- Two of these hang a cable pulley under the moving cap of a lifting mast: 300 a year.
- Datum: the pulley's axis.
- The cap's flat steel underside lies 88 mm above it.
- The pulley is 170 mm across. Its bearing and spacers fill 38 mm between the two brackets.
- The pin is shared with the mast's chain sheaves: 24.97 mm in diameter, with circlip grooves whose inner faces are 57.3 mm apart. The circlips bear on the brackets' outer faces.
- The pin must slide in after the brackets are fixed to the cap.
- Load: a data lead pulls down with about 100 N on each side of the pulley.
- A neighbouring pin ends 40 mm to one side of the pulley's middle.
- Indoors.

With 200 N in all, strength decides nothing here; the shared pin does. Its grooves leave (57.3 - 38) / 2 = 9.6 mm for each bracket, so 9.53 mm plate fills the space and leaves 0.2 mm of end play in all. Hot-rolled plate can be 0.3 mm too thick, though, and two such plates would keep a circlip out of its groove.

The shape is a laser-cut S235 tapered plate. It is 90 mm wide at the cap, which gives a long weld and keeps the bracket from rocking along the lead's pull. It narrows to about 65 mm at the pin and ends 30 mm below the axis with 22 mm corner radii, leaving 17.5 mm of steel under the bore.

Welding pulls plates out of line, and a pin with 0.03 mm of clearance would then jam. So the 25 mm bores are reamed through both brackets in one pass after welding. The brackets are welded against a 38 mm spacer. If they then measure more than 57.1 mm over their outer faces at the bore, the outer face away from the neighbouring pin is spot-faced down to that, 40 mm across, in the same setting as the reaming.

The outer faces stand 28.5 mm from the pulley's middle, clear of the neighbouring pin.

The part in CadQuery (millimetres):

```python
"""Pulley bracket."""

import cadquery as cq

T10 = 9.53
BEAM_TOP = 2030
SHEAVE_PIN = 25
PULLEY_RIM = 85
PULLEY_Z = BEAM_TOP - PULLEY_RIM - 3

drop = BEAM_TOP - PULLEY_Z

plate = (
    cq.Workplane("XZ")
    .polyline([(-45, drop), (-28, -30), (28, -30), (45, drop)])
    .close()
    .extrude(T10 / 2, both=True)
    .edges("|Y")
    .edges("<Z")
    .fillet(22)
    .faces("<Y")
    .workplane(origin=(0, 0, 0))
    .hole(SHEAVE_PIN)
)

result = plate
```
